The body of a shielded network plug (5,000,000 a year) carries its other pieces and latches into a jack; sizes are mm back from the nose and up from the latch-side face. The jack fixes a nose 11.68 wide and 6.60 high, a stop face 0.85 back, and latch shoulders 6.10 wide, 6.74 back and 2.77 below, which must lift 1.0 to release and hold 30 N; eight contacts 0.30 thick at 1.02 pitch, with heads 3.5 long centred 2.80 back and 1.45 shanks, 1.75 over their barbs, centred alternately 1.95 and 3.65 back, are pressed onto ledges 5.45 up, over a wire carrier 8.95 wide (9.38 over its key), 6.0 long and 3.15 high at its rear end, but only 2.3 (2.4 over its wires) along its front 4.3, that enters from the rear. A 0.15 metal sleeve, 11.68 by 8.2 outside, slides on from the rear and hooks over both sides 11.55 back with tabs 1.4 wide, and folds a tongue 1.5 wide and 5.0 long into the cable's mouth, rising 5° toward the nose, to touch the cable's screen; one crimp stroke must grip a 5.5 cable jacket, with the wires still visible, at -20 to 80 °C.

Latch, jacket clamp and body can be one injection moulding if the plastic is clear and bends without breaking, so I choose polycarbonate. The chamber is 9.3 mm wide at the rear and only narrows toward the nose: one long core withdraws from it, and the carrier meets no step. Inside the sleeve the body is 11.38 mm wide, which leaves side walls of 1.04 mm at the rear, but the groove for the carrier's key thins one of them to 0.60 mm.

The latch leaf is 1.0 mm thick and 6.5 mm long, from a rounded root ahead of the nose. At 30 N its root sees 51 MPa; polycarbonate yields near 60 at room temperature, so 80 °C needs a test.

The clamp is a wedge in a window, on a hinge 0.3 mm thick and 0.7 mm long. Swinging 39° strains it by 15 %, so it takes a set, and a notch locks it on the window's rear edge. Open, it leaves 5.1 mm, and 4.9 mm over the sleeve's tongue, so a 5.5 mm jacket goes oval.

The model, in build123d:

```python
"""Housing. X runs toward the nose, whose face is x = 0, so places back from it are negative; z is up from the latch-side face.
The load bar is the wire carrier, and the shield is the metal sleeve."""

from math import cos, radians, tan
from build123d import *

WIDTH, NOSE_H = 11.68, 6.6
WAYS, PITCH, COMB_SLOT = 8, 1.02, 0.56
LATCH_W, LEVER_W = 6.1, 3.25
STOP_X = -0.85
SHOULDER_X, SHOULDER_Z = STOP_X - 5.89, -2.77
SHEET = 0.15
BEND_R = 0.2
SHIELD_H = 8.2
SHIELD_FRONT = -0.6
FLOOR_FRONT = -4.3
FLAP_FRONT = -18.9
WALL_MID = 6.15
TAB_X = -11.55
TAB_W = 1.4
TAB_BITE = 0.02
TONGUE_W = 1.5
TONGUE_RISE = 5
DRAFT, PARTING, NOSE_LOW = 0.5, 1.45, 1.1
LENGTH, STEP_X, COLLAR_X = 21.6, -13.4, SHIELD_FRONT + 0.2
EDGE_R, NOSE_R, STEP_R, RIB_R = 0.3, 0.25, 0.6, 1.2
COMB_X, COMB_LIP, COMB_MOUTH = -5.6, -0.7, 4.3
RIB_TOP, COMB_FLOOR, LEDGE_Z = 6.4, 5.7, 5.45  # ribs 0.2 under the contact face, and shallow slots between them, so that they fill
DECK_W, HUMP_W, DECK_X, DECK_Z, DECK_R = 9.4, 4.6, -12.8, 6.15, 0.4
RAKE_TOP, RAKE_FOOT, RAKE_Z = -8.2, -4.3, 5.2
POCKET_W, POCKET_Y, POCKET_Z = TAB_W + 0.4, 2.7, 5.6
WINDOW_W, WINDOW_FOOT_W, WINDOW_FRONT, WINDOW_REAR = 9.3, 8.3, -14.9, -18.3
CHAMBER_W, FLOOR_Z, NOSE_WALL, MOUTH_Z, ROOF_Z = 9.3, 1.2, 1.1, 7.1, 6.3
HAUNCH_Z, THROAT_FRONT, THROAT_REAR, ARCH_D, ARCH_Z = 4.7, -5.2, -6.8, 5.0, 5.75
TROUGH_Z, TROUGH_W = 0.8, 2.1
WEDGE_W, MIDDLE_W, NOTCH_W, NOTCH_Z, TREAD_X, TREAD_Z = 7.0, 2.8, 0.9, 7.55, -16.4, 7.8
HINGE_T, HINGE_L, HEEL_X = 0.3, 0.7, -17.6
CATCH_X, CATCH, CLAMP_SWING = -17.85, 0.3, 39
ROOT_X, ROOT_TOP, ROOT_R, ROOT_TOP_R, ROOT_EDGE_R = 1.15, 1.5, 0.8, 0.6, 0.4
KNEE, GAP_R, LEAF_ANGLE, LEAF_T = Vector(-0.3, -0.2), 0.15, 10, 1.0
RAMP_FROM, RAMP_R = 4.4, 1.5
LEVER_ANGLE = 17
LEVER_L = 9.3
LEVER_R = 0.25
TIP_R = 0.45
BAR_L = 6.0
BAR_R = 0.5
RAIL_H = 2.3
GROOVE_D = 1.02
LOWER_Z, STAGGER = 0.9, 1.0
KEY_Y, KEY_Z, KEY_H, KEY_FLANK = 4.9, 1.55, 0.6, 0.5
BAR_PLAY = 0.05
BLADE_X = -2.8
CROWN_L = 2.7
HEAD_L = 3.5
SHANK_L = 1.45
SHANK_X = 0.85
SLOT_W = 0.33
BARB = 0.15
BITE = 0.12
SLOPE = tan(radians(DRAFT))
BODY_W, REAR_H = WIDTH - 2 * SHEET, SHIELD_H - SHEET
SEAT_Z, UPPER_Z = FLOOR_Z + (LENGTH - NOSE_WALL) * SLOPE, LOWER_Z + STAGGER
WAY_Y = [(i - (WAYS - 1) / 2) * PITCH for i in range(WAYS)]
UPPER_Y = WAY_Y[::2]
ELBOW = KNEE + Vector(1, tan(radians(LEAF_ANGLE))) * (SHOULDER_X - KNEE.X)
SHOULDER_T = ELBOW.Y - SHOULDER_Z
HINGE_X = WINDOW_FRONT - HINGE_L / 2
PIVOT, CATCH_EDGE = Vector(HINGE_X, ROOF_Z + HINGE_T / 2), Vector(CATCH_X, ROOF_Z + (WINDOW_FRONT - CATCH_X) * SLOPE)
ROOT_FOOT = KNEE + Vector(1, tan(radians(LEAF_ANGLE))) * (ROOT_X - KNEE.X) - Vector(0, LEAF_T / cos(radians(LEAF_ANGLE)))
RIM_W = (BODY_W - DECK_W) / 2
TROUGH_END = (SEAT_Z - TROUGH_Z) / tan(radians(TONGUE_RISE)) - LENGTH


def corners(sketch, *points):
    """The sketch's vertices nearest to these points."""
    return [sketch.vertices().sort_by_distance(p)[0] for p in points]


def on_leaf(along, below):
    """A point so far along the latch's leaf from its knee, and so far below its inner face."""
    return KNEE + Vector(-along, -below).rotate(Axis.Z, LEAF_ANGLE)


def on_lever(along, below):
    """The same on the finger lever, from the elbow at the locking shoulders."""
    return ELBOW + Vector(-along, -below).rotate(Axis.Z, LEVER_ANGLE)


def on_wedge(behind, above):
    """The point of the open clamp that lies so far behind and above the catch's edge once it is crimped."""
    return PIVOT + (CATCH_EDGE + Vector(-behind, above) - PIVOT).rotate(Axis.Z, -CLAMP_SWING)


def body_section(width, bottom, top):
    """The housing across its length, drafted both ways from the parting."""
    half = [(width / 2 - abs(z - PARTING) * SLOPE, z) for z in (bottom, PARTING, top)]
    with BuildSketch() as section:
        Polygon(*half, *[(-y, z) for y, z in reversed(half)], align=None)
        levels = section.vertices().group_by(Axis.Y)
        fillet(levels[0] + levels[-1], EDGE_R)
    return section.sketch


def key_section(play):
    """The groove, with this play, for the key on the load bar's +Y side: the bar goes in one way up only"""
    with BuildSketch() as key, Locations((KEY_Y + play, KEY_Z)):
        Trapezoid(KEY_H + 2 * (KEY_FLANK + play), KEY_FLANK, 45, rotation=-90, align=(Align.CENTER, Align.MAX))
    return key.sketch


def make_chamber():
    """The room for cable and load bar, which only narrows toward the nose and has no step"""
    seat_roof, run = SEAT_Z + UPPER_Z + GROOVE_D / 2 + BAR_PLAY, LENGTH - NOSE_WALL
    with BuildPart() as chamber:
        # Roof, from the nose back: seat of the load bar, throat, haunches, ramp that stops the jacket, flat under the clamp, mouth
        with BuildSketch(Plane.XZ):
            Polygon((-LENGTH, 0), (0, 0), (0, seat_roof + THROAT_FRONT * SLOPE), (THROAT_FRONT, seat_roof),
                    (THROAT_REAR, HAUNCH_Z), (DECK_X, HAUNCH_Z + (THROAT_REAR - DECK_X) * SLOPE), (WINDOW_FRONT, ROOF_Z),
                    (FLAP_FRONT, ROOF_Z + (WINDOW_FRONT - FLAP_FRONT) * SLOPE), (-LENGTH, MOUTH_Z), align=None)
        extrude(amount=WIDTH / 2, both=True)

        # Arch for the twisted pairs, under the hump
        for x, top in ((WINDOW_FRONT, ARCH_Z + (RAKE_TOP - WINDOW_FRONT) * SLOPE), (RAKE_TOP, ARCH_Z), (THROAT_FRONT, seat_roof - BAR_PLAY)):
            with BuildSketch(Plane.YZ.offset(x)), Locations(Pos(0, top - ARCH_D / 2) * Rot(0, 0, -90)):
                Circle(ARCH_D / 2)
        loft(ruled=True)
        with BuildSketch(Plane.YZ.offset(-LENGTH)), Locations((0, FLOOR_Z)):
            RectangleRounded(CHAMBER_W, REAR_H, BAR_R, align=(Align.CENTER, Align.MIN))
        extrude(amount=run, taper=DRAFT, mode=Mode.INTERSECT)

        # Groove for the load bar's key
        for x, play in ((-LENGTH, BAR_PLAY + (run - BAR_L) * SLOPE), (-NOSE_WALL, BAR_PLAY - BAR_L * SLOPE)):
            with BuildSketch(Plane.YZ.offset(x)), Locations((0, SEAT_Z)):
                add(key_section(play))
        loft()

        # Trough in the floor: its bottom rises with the shield's tongue, and backs it against the clamp
        flat, depth = TONGUE_W / 2 + BAR_PLAY, SEAT_Z - TROUGH_Z
        for x, z in ((-LENGTH, TROUGH_Z), (TROUGH_END, SEAT_Z)):
            with BuildSketch(Plane.YZ.offset(x)):
                Polygon((-flat, z), (flat, z), (TROUGH_W / 2, z + depth), (-TROUGH_W / 2, z + depth), align=None)
        loft(ruled=True)
    return chamber.part


def make_latch():
    """Well-rounded root, springy leaf, a blended ramp up to the two locking shoulders, and the finger lever (tab length to IEC 60603-7)."""
    tip, ramp = (on_lever(LEVER_L, 0), on_lever(LEVER_L, LEAF_T)), on_leaf(RAMP_FROM, LEAF_T)
    shoulder, back, gap = ELBOW - (0, SHOULDER_T), STOP_X - EDGE_R, (KNEE.X, SHEET)
    with BuildPart() as latch:
        with BuildSketch(Plane.XZ) as lever:
            Polygon(ELBOW, *tip, shoulder, align=None)
            fillet(corners(lever, *tip), TIP_R)
        extrude(amount=LEVER_W / 2, both=True)
        fillet(latch.edges().filter_by(Plane.XZ).filter_by_position(Axis.X, -LENGTH, SHOULDER_X - LEVER_R), LEVER_R)
        with BuildSketch(Plane.XZ) as leaf:
            Polygon(ROOT_FOOT, (ROOT_X, ROOT_TOP), (back, ROOT_TOP), (back, SHEET), gap, KNEE, ELBOW, shoulder, ramp, align=None)
            for radius, points in ((ROOT_R, [ROOT_FOOT]), (ROOT_TOP_R, [(ROOT_X, ROOT_TOP)]), (GAP_R, [gap, KNEE]), (RAMP_R, [ramp])):
                fillet(corners(leaf, *points), radius)
        extrude(amount=LATCH_W / 2, both=True)
        fillet(latch.edges().filter_by(Plane.XZ).filter_by_position(Axis.X, 0, ROOT_X), ROOT_EDGE_R)
    return latch.part


chamber, latch = make_chamber(), make_latch()
with BuildPart() as housing:
    # Raised rear, rounded at the step, and all round its end, where the shield slides on
    with BuildSketch(Plane.YZ.offset(-LENGTH)):
        add(body_section(BODY_W, SHEET, REAR_H))
    extrude(amount=LENGTH + STEP_X)
    fillet(housing.faces().sort_by(Axis.X)[0].edges(), BEND_R)
    with BuildSketch(Plane.XZ) as side:
        Polygon((-LENGTH, 0), (STEP_X, 0), (STEP_X, REAR_H), (-LENGTH, REAR_H), align=None)
        fillet(corners(side, (STEP_X, REAR_H)), STEP_R)
    extrude(amount=WIDTH / 2, both=True, mode=Mode.INTERSECT)

    # Body, let in by the shield's thickness, and the full-width nose above the stop face
    for rear, front, width, bottom in ((STEP_X, FLOOR_FRONT, BODY_W, SHEET), (FLOOR_FRONT, STOP_X, BODY_W, 0),
                                       (STOP_X, COLLAR_X, BODY_W, NOSE_LOW), (COLLAR_X, 0, WIDTH, NOSE_LOW)):
        with BuildSketch(Plane.YZ.offset(rear)):
            add(body_section(width, bottom, NOSE_H))
        extrude(amount=front - rear)
    draft(housing.faces().sort_by(Axis.X)[-1], Plane.XY.offset(PARTING), DRAFT)
    fillet(housing.faces().sort_by(Axis.X)[-1].edges(), NOSE_R)

    # The latch
    with Locations((STOP_X, 0, SHEET)):
        Box(LENGTH, LATCH_W, SHEET, align=(Align.MAX, Align.CENTER, Align.MAX), mode=Mode.SUBTRACT)
    add(latch)

    # Two sunken decks beside the cable's hump, each with a pocket for a shield tab
    for x, length, inner, z in ((DECK_X, RAKE_FOOT - DECK_X, HUMP_W / 2, DECK_Z), (TAB_X - POCKET_W / 2, POCKET_W, POCKET_Y, POCKET_Z)):
        with BuildSketch(Plane.YZ.offset(x)) as deck:
            Polygon((inner, z), (DECK_W / 2, z), (DECK_W / 2, REAR_H), (inner, REAR_H), align=None)
            fillet(corners(deck, (inner, z)), DECK_R)
            mirror(about=Plane.YZ)
        extrude(amount=length, mode=Mode.SUBTRACT)

    # A rounded notch in each rim: the tab hooks over it and bites into its ends
    with BuildSketch(Plane.YZ.offset(TAB_X)):
        with Locations(((DECK_W + RIM_W) / 2, WALL_MID)):
            Rectangle(RIM_W, REAR_H, align=(Align.CENTER, Align.MIN))
            SlotOverall(RIM_W, 2 * BEND_R, mode=Mode.SUBTRACT)
        mirror(about=Plane.YZ)
    extrude(amount=TAB_W / 2 - TAB_BITE, both=True, mode=Mode.SUBTRACT)

    # Raked hollow behind the contacts, with the comb's ribs standing in it
    with BuildSketch(Plane.XZ):
        Polygon((RAKE_TOP, NOSE_H), (RAKE_FOOT, RAKE_Z), (RAKE_FOOT, NOSE_H), align=None)
    extrude(amount=DECK_W / 2, both=True, mode=Mode.SUBTRACT)
    with Locations((COMB_X, 0, RAKE_Z)):
        Box(RAKE_FOOT - COMB_X, 2 * WAY_Y[-1] - COMB_SLOT, NOSE_H - RAKE_Z, align=(Align.MIN, Align.CENTER, Align.MIN))

    # Comb: round-nosed ribs, slots for the jack's springs, and under them the slots that the barbs bite
    with BuildSketch(Plane.XZ) as over_ribs:
        Polygon((COMB_X, RIB_TOP), (0, RIB_TOP), (0, COMB_MOUTH), (RIB_R, COMB_MOUTH), (RIB_R, REAR_H), (COMB_X, REAR_H), align=None)
        fillet(corners(over_ribs, (0, RIB_TOP)), RIB_R)
    extrude(amount=WAY_Y[-1], both=True, mode=Mode.SUBTRACT)
    with BuildSketch(*[Plane.XZ.offset(y) for y in WAY_Y]):
        Polygon((0, COMB_MOUTH), (0, NOSE_H), (COMB_X, NOSE_H), (COMB_X, COMB_FLOOR), (BLADE_X + CROWN_L / 2, COMB_FLOOR), (COMB_LIP, LEDGE_Z), align=None)
    extrude(amount=COMB_SLOT / 2, both=True, mode=Mode.SUBTRACT)
    with Locations(*[(BLADE_X, y, LEDGE_Z) for y in WAY_Y]):
        Box(HEAD_L + 2 * BAR_PLAY, SLOT_W, NOSE_H, align=(Align.CENTER, Align.CENTER, Align.MIN), mode=Mode.SUBTRACT)
    with Locations(*[(BLADE_X + (SHANK_X if y in UPPER_Y else -SHANK_X), y, SEAT_Z + RAIL_H) for y in WAY_Y]):
        Box(SHANK_L + 2 * (BARB - BITE), SLOT_W, NOSE_H, align=(Align.CENTER, Align.CENTER, Align.MIN), mode=Mode.SUBTRACT)

    # Window: its sides lean in, and so does its rear wall, which leads the clamp's lip to the catch
    for z, rear, width in ((ROOF_Z, CATCH_X, WINDOW_FOOT_W), (REAR_H, WINDOW_REAR, WINDOW_W)):
        with BuildSketch(Plane.XY.offset(z)), Locations((WINDOW_FRONT, 0)):
            Rectangle(WINDOW_FRONT - rear, width, align=(Align.MAX, Align.CENTER))
    loft(mode=Mode.SUBTRACT)

    # Jacket clamp: a wedge on a thin hinge across its whole width. Its heel is the tooth, and the step
    # in its ridge snaps onto the window's rear edge, square to the jacket's push and to a pull on the cable
    foot = (WINDOW_FRONT - HINGE_L, ROOF_Z + HINGE_T)
    with BuildSketch(Plane.XZ) as wedge:
        Polygon((WINDOW_FRONT, ROOF_Z), (WINDOW_FRONT, ROOF_Z + HINGE_T), foot,
                on_wedge(0, CATCH), on_wedge(0, 0), on_wedge(CATCH, 0), (HEEL_X, ROOF_Z), align=None)
        fillet(corners(wedge, foot), EDGE_R)
    extrude(amount=WEDGE_W / 2, both=True)
    with BuildSketch(Plane.XZ) as middle:
        Polygon((foot[0], ROOF_Z), (TREAD_X, TREAD_Z), (on_wedge(0, 0).X, TREAD_Z), align=None)
        fillet(corners(middle, (TREAD_X, TREAD_Z)), EDGE_R)
    extrude(amount=MIDDLE_W / 2, both=True)
    with Locations((HEEL_X, 0, NOTCH_Z)), GridLocations(0, MIDDLE_W + NOTCH_W, 1, 2):
        Box(TREAD_X - HEEL_X, NOTCH_W, REAR_H, align=(Align.MIN, Align.CENTER, Align.MIN), mode=Mode.SUBTRACT)
    add(chamber, mode=Mode.SUBTRACT)

result = housing.part
```
